A pump's gearbox is split into housing and cover, and this gasket seals the joint against splashing oil. The joint is a band 12 mm wide. Its outer edge is two arcs and their tangents: 115 mm radius round the gear's axis and 76 mm round the pinion's, 125 mm to the left. From the gear's axis, M10 screws pass at (115, 0), (48.6, ±104.2), (-66.5, ±98.7) and (-183.5, ±54.6), in lugs of 12 mm radius. Two 10 mm dowels pass at (-4, ±113.9). The gasket's thickness adds to the distance between the pinion's bearings, whose play is set afterwards with a shim. 400 a year, plus spares.

Since the shim is chosen after the gasket is in, the gasket only has to be thin and even. I cut it in one piece from 0.5 mm oil-proof gasket card, by laser, which needs no die.

It covers the full 12 mm band. Round each screw and dowel it widens into an ear of 10 mm radius, which leaves 4.5 mm of card outside the hole; at the screws that also keeps it 2 mm inside the casting's lug.

All nine holes are 11 mm. That clears the M10 screws and leaves 0.5 mm round the dowels, so the dowels line up the castings without tearing the card.

The part in CadQuery (millimetres):

```python
"""Gearbox gasket."""

import math
import cadquery as cq

M10 = (10, 1.5, 8.5)
CLEARANCE = {M10: 11}
GASKET = 0.5
CENTRES = 125
BOX_R = 115
BOX_NOSE_R = 76
BOX_WALL = 12
LUG_R = 12


def polar(r, angle, x=0):
    return x + r * math.cos(math.radians(angle)), r * math.sin(math.radians(angle))


BOX_SCREWS = [polar(BOX_R, a) for a in (-65, 0, 65)] + [p for s in (-1, 1) for p in (polar(BOX_R + 4, s * 124), polar(BOX_NOSE_R + 4, s * 137, -CENTRES))]
BOX_DOWELS = [polar(BOX_R - 1, a) for a in (92, -92)]


def egg(r0, r1, apart):
    """Two circles and their tangents: r0 at the origin, r1 along -x."""
    lean = 90 + math.degrees(math.asin((r0 - r1) / apart))
    return (
        cq.Workplane("XY")
        .moveTo(*polar(r0, -lean))
        .threePointArc((r0, 0), polar(r0, lean))
        .lineTo(*polar(r1, lean, -apart))
        .threePointArc((-apart - r1, 0), polar(r1, -lean, -apart))
        .close()
    )


def gasket(outline, opening, points, d):
    holes = cq.Workplane("XY").pushPoints(points).circle(d / 2).extrude(GASKET)
    return outline.cut(opening).cut(holes)


points = BOX_SCREWS + BOX_DOWELS
lugs = cq.Workplane("XY").pushPoints(points).circle(LUG_R - 2).extrude(GASKET)
outline = egg(BOX_R, BOX_NOSE_R, CENTRES).extrude(GASKET).union(lugs)
opening = egg(BOX_R - BOX_WALL, BOX_NOSE_R - BOX_WALL, CENTRES).extrude(GASKET)

result = gasket(outline, opening, points, CLEARANCE[M10])
```
